- Floor of a drone's electrical bay. Two belly doors, with the battery and the camera on them, hang from it.
- Datum: x forward from the wing root, y from the centreline.
- Frames face it at x -297 and x 135. Their slots take tabs 30 wide through 6 mm at the rear, and 60 wide through 3 mm at the front.
- Side webs 3 mm thick stand on its edges, outer faces at y ±80.
- Must pass upward: battery 148 x 104 at x 49; camera plate 140 x 116 at x -140.
- Round socket, 12 diameter, at x -52.
- M4 screws: x -226 and -54, y ±46; x -17 and 115, y ±68; x -285 and -251, y ±40. The first eight take bonded nuts with 15 mm bases.
- Each door pulls down with about 80 N plus its own weight at 3 g.
- 60 needed yearly.

This is a flat piece with many openings, so I laser-cut it from 3 mm birch plywood. It needs no tool, bonds well to the webs and is stiff for its weight.

- **Outline:** 432 x 160 between the frames, with one tab at each end to locate it before gluing.
- **Battery opening:** 154 x 114, which leaves 3 mm at the ends and 5 mm at the sides.
- **Camera opening:** 146 x 122, 3 mm clear all round.
- **Bridge:** 39 mm of wood remains between the openings. It ties the two edges together and holds the socket in a 12.2 mm hole.
- **Screw holes:** 4.5 mm for M4. The battery door's screws lie 9 mm from the webs' inner faces, so their pull reaches the webs with little bending. The camera door's screws lie 31 mm in, where the floor is still whole up to the web.
- **Grain:** I lay the face grain across the floor, along y. The model carries this as a note, which goes onto the cutting drawing, and the piece mustn't be given a quarter turn to save sheet. At 3 g each of the camera door's screws pulls with about 22 N, which bends the bridge with 22 x 31 = 682 N mm. Beside the socket's hole 26.8 mm of wood is left, so the stress is 682 / (26.8 x 3² / 6) = 17 MPa. Birch plywood bears that easily along its face grain. Across it only the thin core carries, and the bridge could break.

The model, in CadQuery:

```python
"""Bay floor. The plywood's face grain runs along y, across the bay."""

import cadquery as cq

SIDES = (1, -1)  # left, right
BOND = 0.1
PLY, FRAME_PLY = 3, 6
TAB = 30  # width of the tabs that locate floors and webs in the frames
CLEAR = {2: 2.2, 3: 3.4, 4: 4.5, 5: 5.5}  # clearance holes

FRONT_HATCH_REAR = 138
FRONT_FRAME_X = FRONT_HATCH_REAR - PLY / 2
REAR_FRAME_X = -300
BAY = (REAR_FRAME_X + FRAME_PLY / 2, FRONT_FRAME_X - PLY / 2)  # the centre bay, under the wing
WEB_Y = 80
PORT_X = -140
PAYLOAD_PLATE = (140, 116)
PAYLOAD_HOLES = (116, 92)
DOOR_SCREWS = (172, PAYLOAD_HOLES[1])
PAYLOAD_SOCKET_X = -52
BATTERY_X = 49
BATTERY_SIZE = (148, 104, 86)
BATTERY_SCREWS = (132, 136)
CONVERTER_X = -268
CONVERTER_HOLES = (34, 80)
SIGNAL_PLUG_D = 12


def corners(size, x=0, y=0):
    return [(x + a * size[0] / 2, y + b * size[1] / 2) for a in SIDES for b in SIDES]


def plate(x, length, width):
    return cq.Workplane("XY").moveTo(x, 0).rect(length, width).extrude(PLY)


battery_opening = plate(BATTERY_X, BATTERY_SIZE[0] + 6, BATTERY_SIZE[1] + 10).edges("|Z").fillet(6)
payload_opening = plate(PORT_X, *(size + 6 for size in PAYLOAD_PLATE)).edges("|Z").fillet(15)

floor = (
    plate(sum(BAY) / 2, BAY[1] - BAY[0], 2 * WEB_Y)
    .union(plate(REAR_FRAME_X, FRAME_PLY, TAB))
    .union(plate(FRONT_FRAME_X, PLY, 2 * TAB))
    .cut(battery_opening)
    .cut(payload_opening)
)
floor = (
    floor.pushPoints([(PAYLOAD_SOCKET_X, 0)])
    .circle(SIGNAL_PLUG_D / 2 + BOND)
    .cutBlind(PLY)
    .pushPoints(
        corners(DOOR_SCREWS, PORT_X)
        + corners(BATTERY_SCREWS, BATTERY_X)
        + corners(CONVERTER_HOLES, CONVERTER_X)
    )
    .circle(CLEAR[4] / 2)
    .cutBlind(PLY)
)

result = floor
```
